- Seals and grips a 3.175 mm fluoropolymer tube in a flat-bottomed port when a hollow nut is tightened by hand.
- Port, measured from its floor: flat PTFE floor with a 3.3 mm hole; 5.5 mm bore round the ferrule; mouth 8.5 mm up.
- Nut: 60° internal cone, 4.5 mm at its mouth, narrowing to 3.3 mm. It advances about 0.45 mm from first contact to tight, and its tip must then be 5 to 6.2 mm below the port's mouth.
- Thrust about 240 N; the tube must resist a 5 N tug.
- Touched by water, methanol, acetonitrile and ethanol; steam at 121 °C.
- 30,000 a year.

The ferrule has to yield under finger torque yet survive solvent and steam, which suits ETFE. Unlike PTFE, it can be injection moulded.

The bore is 3.2 mm, a slip fit on tube of nominal size. The nose is a 50° cone, sharper than the nut's 60°, so the nut meets its tip first. The wall there is only 0.3 mm, and it closes on the tube before the cone bears further down.

The base is 5.1 mm across, 0.2 mm clear of the port all round. Outside the 3.3 mm hole it has 11.9 mm² of face, so 240 N presses it on the floor at 20 MPa. That seals, but the PTFE creeps and the nut needs retightening.

A height of 3.8 mm puts the tight nut's tip about 5.8 mm below the mouth. Above a 0.6 mm straight rim, the tapering outside is its own draft. Grip is estimated at 23 N, to be confirmed by pull tests.

CAD program (OpenSCAD, mm):

```openscad
// Large ferrule.

$fn = 96;

cone_angle = 60;
ferrule_d = 5.1;
ferrule_rim_h = 0.6;
ferrule_shoulder_d = 4.5;
nose_angle = cone_angle - 10;  // sharper than the nut's cone, so that the tip closes first
large_ferrule = [3.8, 3.8, 3.2];  // slides on 1/8 in tube

module ferrule(nose_d, height, bore_d) {
    shoulder_z = height - (ferrule_shoulder_d - nose_d) / 2 / tan(nose_angle / 2);
    rotate_extrude()
        polygon([
            [bore_d / 2, 0],
            [ferrule_d / 2, 0],
            [ferrule_d / 2, ferrule_rim_h],
            [ferrule_shoulder_d / 2, shoulder_z],
            [nose_d / 2, height],
            [bore_d / 2, height]
        ]);
}

ferrule(large_ferrule[0], large_ferrule[1], large_ferrule[2]);
```
